Clipped header pins under a motor's drive board end 1.4 mm above a metal tray floor, with up to 71 V on them during braking, and a second barrier is wanted between the two. With distances taken back from the motor's mounting face and sideways from the shaft, the pins lie between 35 and 66 mm and within 13.7 mm of the middle, while the floor runs from 24 to 77.8 mm and carries 6.4 mm bosses at 33.5 mm (±15.5) and 72.5 mm (±17.5) and raised seats of 20 x 5.5 mm centred at 57 mm (±19.6), all with 0.6 mm fillets at their feet. One goes into each of 20,000 units a year.

PET film of 0.125 mm withstands far more than 71 V and takes almost nothing from the 1.4 mm gap. It is self-adhesive and cut on a steel-rule die, so it cannot wander under the pins.

The sheet runs from 27 to 76 mm behind the mounting face, past the pins at both ends. Its sides step to follow what stands on the floor: 11.3 mm from the middle beside the front bosses, 15.85 mm beside the seats, and 13.3 mm beside the rear bosses. Each step keeps 1 mm from the boss or seat, so the film lies flat and does not climb the 0.6 mm fillet.

The widest part falls where the outer pins are, and reaches past them by about 2 mm at the sides and 1.2 mm at the rear, where the film steps in. All corners are rounded 1 mm, which suits the bent rule and resists peeling. The outline is the same on both sides of the middle.

The model, in CadQuery:

```python
"""Insulating sheet."""

import cadquery as cq

COVER_SCREWS = [(x, side * y) for x, y in ((-72.5, 17.5), (-33.5, 15.5)) for side in (1, -1)]  # centres of the bosses; x is negative behind the mounting face
TRAY_BOSS_D = 6.4
BRIDGE_X = -57
BRIDGE_Y = 19.6
PAD_SIZE = (19, 4.5)
FILM_T = 0.125

SEAT_SIZE = (PAD_SIZE[0] + 1, PAD_SIZE[1] + 1)
FILM_X, FILM_CLEAR = (-76, -27), 1  # the film lies clear of bosses and seats
FILM_Y = (COVER_SCREWS[2][1] - TRAY_BOSS_D / 2 - FILM_CLEAR, BRIDGE_Y - SEAT_SIZE[1] / 2 - FILM_CLEAR, COVER_SCREWS[0][1] - TRAY_BOSS_D / 2 - FILM_CLEAR)
FILM_STEPS = (FILM_X[1], BRIDGE_X + SEAT_SIZE[0] / 2, BRIDGE_X - SEAT_SIZE[0] / 2, FILM_X[0])
FILM_HALF = [(x, y) for k, y in enumerate(FILM_Y) for x in FILM_STEPS[k:k + 2]]
FILM_CORNERS = FILM_HALF + [(x, -y) for x, y in reversed(FILM_HALF)]

result = (
    cq.Workplane("XY")
    .polyline(FILM_CORNERS)
    .close()
    .extrude(FILM_T)
    .edges("|Z")
    .fillet(1)
)
```
